This piece ties the two side rails of a tracked mower together at the nose and carries the bumper, two lamps and their hood. We need 600 a year.

The side rails are 528 mm apart, 40 wide and 70 high. Your top and front faces lie flush with theirs. Measure from the centreline, the top and the front face.

- Lamps stand on top. Their feet have blind M6 threads at 187 and 229 each side, 20 back.
- The hood takes M8 bolts at 100 each side, 20 back.
- The bumper takes four horizontal M10 bolts at 205 and 250 each side, 27 down. Each runs in a spacer tube, 20 outside and 11 bore, put in from the front.

Full track pull on the end of the bumper's straight part draws one 250 bolt forward with 1.1 kN; at the bumper's very tip it is about 3 kN. It works outdoors, in wet grass.

The rail is a straight member with holes, so I saw it from 40 × 50 × 2 box tube in S235, 528 long. It welds straight to the side rails. The 50 height puts the bumper bolts within 2 mm of mid-height, well clear of the corners.

An M10 bolt tightened across a hollow tube would draw its 2 mm walls together. The front wall therefore has 20.25 holes that let the spacer tubes in, and the rear wall has 11 holes, so each spacer lands on the rear wall and takes the clamping force.

The lamp threads are blind, so their bolts must come up from inside the tube. The hood's nuts sit there too. Under each of these six top holes I put a 22 hole in the bottom wall, which lets a socket in. The top holes are 6.6 for M6 and 9 for M8. Whether the 2 mm rear wall holds 3 kN at a bolt is to be tested.

The part in FreeCAD (millimetres):

```python
"""Front rail. Origin: the middle of the tube; x points to the rear, z up, so the front face is x = -20 and the top z = 25.
RAIL_TOP and BUMPER_Z are heights above the ground."""

import FreeCAD as App
import Part
from FreeCAD import Vector

SIDES = (-1, 1)
RAIL_TOP = 343
RAIL_Y = 284
RAIL_W = 40
FRONT_RAIL_H = 50
RAIL_WALL = 2
RAIL_R = 3
RAIL_IN = RAIL_Y - RAIL_W / 2
BUMPER_Z = 316
BUMPER_BOLTS = (-250, -205, 205, 250)
SLEEVE_BORE = 11
SLEEVE_HOLE = 20.25
SOCKET_HOLE = 22  # lets a socket into the front rail from below
HOOD_BOLTS = (-100, 100)
LAMP_Y = 208
LAMP_BOLTS = (-21, 21)


def bar(d, a, b):
    """A round bar from point a to point b."""
    a, b = Vector(*a), Vector(*b)
    return Part.makeCylinder(d / 2, (b - a).Length, a, b - a)


def rounded_box(w, h, r):
    """A box along the rail, with its long edges rounded."""
    box = Part.makeBox(w, 2 * RAIL_IN, h, Vector(-w / 2, -RAIL_IN, -h / 2))
    return box.makeFillet(r, [e for e in box.Edges if e.BoundBox.YLength > 1])


def box_tube(w, h, wall, r):
    return rounded_box(w, h, r).cut(rounded_box(w - 2 * wall, h - 2 * wall, r - wall))


FRONT_RAIL_HOLES = [(y, 9) for y in HOOD_BOLTS] + [(s * LAMP_Y + y, 6.6) for s in SIDES for y in LAMP_BOLTS]

z = BUMPER_Z - RAIL_TOP + FRONT_RAIL_H / 2
rail = box_tube(RAIL_W, FRONT_RAIL_H, RAIL_WALL, RAIL_R)
for y in BUMPER_BOLTS:
    for d, x in ((SLEEVE_HOLE, -RAIL_W), (SLEEVE_BORE, RAIL_W)):
        rail = rail.cut(bar(d, (0, y, z), (x, y, z)))
for y, d in FRONT_RAIL_HOLES:
    rail = rail.cut(bar(d, (0, y, 0), (0, y, FRONT_RAIL_H)))
    rail = rail.cut(bar(SOCKET_HOLE, (0, y, 0), (0, y, -FRONT_RAIL_H)))

result = rail
Part.show(result)
```
